We need the left side wall of a rolling steel cabinet that carries a 3D printer. The frame takes the printer's weight; this wall closes the side and carries a pair of small doors.

Datum: x from the wall's outer face, y from the cabinet's front, z from its underside.
- Frame posts: outer faces at x = 1.5, at y 51.5–81.5 and 808.5–838.5.
- Top sheet: underside at z = 748.5. The cabinet ends at y = 840.
- Doors: together 478 wide and 498 high, outer corners R54, centred on y = 420, z = 370, closing flush.
- Door hinges: M5 screws at y = 160 and 680, z = 202, 238, 502 and 538.
- Door catch bracket: inside, y 360–480, z 622–650.
- Removable front cover, 1.5 thick, its face at y = 0: its left edge is held by M4 screws at x = 18, z = 15 and 735.

Doors are pulled with about 20 N. Dry workshop. 60 a year.

The wall has to fill the 1.5 mm between the posts and the outer face, and also hold the edge of the front cover. One sheet of 1.5 mm DC01 does both: laser-cut, bent once, welded to the posts and powder coated.

The front edge turns inward as a 32 mm flange. Its outer face lies at y = 1.5, so the cover ends flush with the cabinet's front. Two 5.4 mm holes take M4 clinch nuts, because 1.5 mm of steel is too thin for a useful thread. At x = 18 each nut sits clear of both the bend and the free edge.

The door opening is 480 x 500 mm with R55 corners, which leaves a 1 mm seam all round. Eight 5.5 mm holes take the hinge screws from inside. They lie 20 mm from the opening, so there is whole sheet under each hinge.

The sheet is 748.5 mm high and stops under the top.

The part in CadQuery (millimetres):

```python
"""Cabinet left skin."""

import cadquery as cq

D = 840
CAB_H = 750
COLUMN_W = 312
YC = D / 2
T = 1.5
CAB_SCREWS = [(x, z) for x in (18, COLUMN_W - 18) for z in (15, CAB_H - 15)]
CAB_FLANGE = 32
CUPBOARD = (480, 500)
CUPBOARD_R = 55
CUPBOARD_Z = 370
CUPBOARD_HINGE_Z = (-150, 150)

HINGE_HOLE_X = 20
HINGE_HOLE_Z = 18
CLEAR = {2: 2.4, 3: 3.4, 4: 4.5, 5: 5.5, 6: 6.6, 8: 9, 10: 11}
CLINCH_HOLE = {3: 4.2, 4: 5.4, 5: 6.4}

CUPBOARD_POST_HOLES = [
    (YC + side * (CUPBOARD[0] / 2 + HINGE_HOLE_X), CUPBOARD_Z + z + s * HINGE_HOLE_Z)
    for side in (-1, 1)
    for z in CUPBOARD_HINGE_Z
    for s in (-1, 1)
]

# Bent sheet, with an inside radius of T
skin = (
    cq.Workplane("XY")
    .moveTo(0, D)
    .lineTo(0, 3 * T)
    .tangentArcPoint((2 * T, T), relative=False)
    .lineTo(CAB_FLANGE, T)
    .lineTo(CAB_FLANGE, 2 * T)
    .lineTo(2 * T, 2 * T)
    .tangentArcPoint((T, 3 * T), relative=False)
    .lineTo(T, D)
    .close()
    .extrude(CAB_H - T)
)

opening = (
    cq.Workplane("YZ")
    .center(YC, CUPBOARD_Z)
    .rect(*CUPBOARD)
    .extrude(T)
    .edges("|X")
    .fillet(CUPBOARD_R)
)
post_holes = (
    cq.Workplane("YZ")
    .pushPoints(CUPBOARD_POST_HOLES)
    .circle(CLEAR[5] / 2)
    .extrude(T)
)
flange_holes = (
    cq.Workplane("XZ", origin=(0, T, 0))
    .pushPoints(CAB_SCREWS[:2])
    .circle(CLINCH_HOLE[4] / 2)
    .extrude(-T)
)

result = skin.cut(opening).cut(post_holes).cut(flange_holes)
```
